Three small motors drive a toy robot, and each needs a first gear on its shaft.

- Shaft: 2 mm steel, standing 9 mm out of the motor's mounting face (the datum).
- The motor is fitted with its gear already on, through a 6.2 mm hole in a plate 1.5 mm thick.
- Mating wheels: module 0.5, 20 degrees, profile shift -0.3, 2 mm wide. One has 36 teeth, at 11.55 mm centres, and lies 6.2 to 8.2 mm from the datum. The other has 22 teeth, at 8.05 mm, and lies 5.7 to 7.7 mm from it.
- Ratios: 10:36 and 10:22.
- 12,500 rpm free; 3.6 mN m at stall.
- Greased, indoors, and quiet.
- 180,000 a year.

The 6.2 mm hole settles the tooth height. Ten teeth of module 0.5 have a pitch circle of 5 mm. With a profile shift of 0.3 and an addendum of 0.7 modules the tips reach 6.0 mm, which leaves 0.1 mm all round. An addendum of 0.9 would give 6.2 mm and catch.

The shift also thickens the roots, which ten unshifted teeth would have undercut. About 1 mm of wall is left between bore and root.

At stall a tooth carries 3.6 / 2.5 = 1.4 N, which moulded acetal takes easily; it also runs quietly at this speed. The bore is 1.96 mm, a press of 0.04 on the shaft, with a 2.4 mm mouth to start it straight.

With its end flush with the shaft's, a length of 4.5 mm covers from 4.5 to 9 mm above the motor. Both mating wheels then lie wholly on the teeth, so one gear serves all three motors.

The model, in FreeCAD:

```python
"""Pinion. Its end with the wide mouth lies on z = 0, which is 4.5 mm out from the motor's mounting face; +z points away from the motor."""

import math
import FreeCAD as App
import Part
from FreeCAD import Vector

PRESS = 0.04
MODULE, PRESSURE_ANGLE, SHIFT, BACKLASH = 0.5, 20, 0.3, 0.06
MOTOR_ADDENDUM = 0.7  # a motor's pinion passes through the hole for the motor's boss
PINION_TEETH = 10
PINION_L = 4.5


def tan(degrees):
    return math.tan(math.radians(degrees))


def polar(radius, degrees):
    return Vector(radius * math.cos(math.radians(degrees)), radius * math.sin(math.radians(degrees)), 0)


def turned(profile):
    """A profile of (radius, place along the axis), revolved."""
    points = [Vector(radius, 0, z) for radius, z in profile]
    face = Part.Face(Part.makePolygon(points + points[:1]))
    return face.revolve(Vector(0, 0, 0), Vector(0, 0, 1), 360)


def gear_face(teeth, addendum):
    """Involute teeth, one of them on +x; pinions are shifted out."""
    pitch = MODULE * teeth / 2
    base, root, tip = pitch * math.cos(math.radians(PRESSURE_ANGLE)), pitch - MODULE * (1.25 - SHIFT), pitch + MODULE * (addendum + SHIFT)
    involute = lambda r: math.degrees(math.sqrt(max((r / base) ** 2 - 1, 0)) - math.acos(min(base / r, 1)))
    half = lambda r: math.degrees((MODULE * (math.pi / 2 + 2 * SHIFT * tan(PRESSURE_ANGLE)) - BACKLASH) / (2 * pitch)) + involute(pitch) - involute(r)
    radii = (root, (max(root, base) + tip) / 2 - 0.1, tip)
    edges = []
    for k in range(teeth):
        up, down, following = ([polar(r, 360 * n / teeth + way * half(r)) for r in radii] for n, way in ((k, -1), (k, 1), (k + 1, -1)))
        edges += [
            Part.Arc(*up).toShape(),
            Part.LineSegment(up[2], down[2]).toShape(),
            Part.Arc(*down[::-1]).toShape(),
            Part.LineSegment(down[0], following[0]).toShape(),
        ]
    return Part.Face(Part.Wire(edges))


pinion = gear_face(PINION_TEETH, MOTOR_ADDENDUM).extrude(Vector(0, 0, PINION_L))
pinion = pinion.cut(turned([(0, 0), (1.2, 0), (1 - PRESS / 2, 0.3), (1 - PRESS / 2, PINION_L), (0, PINION_L)]))

result = pinion
Part.show(result)
```
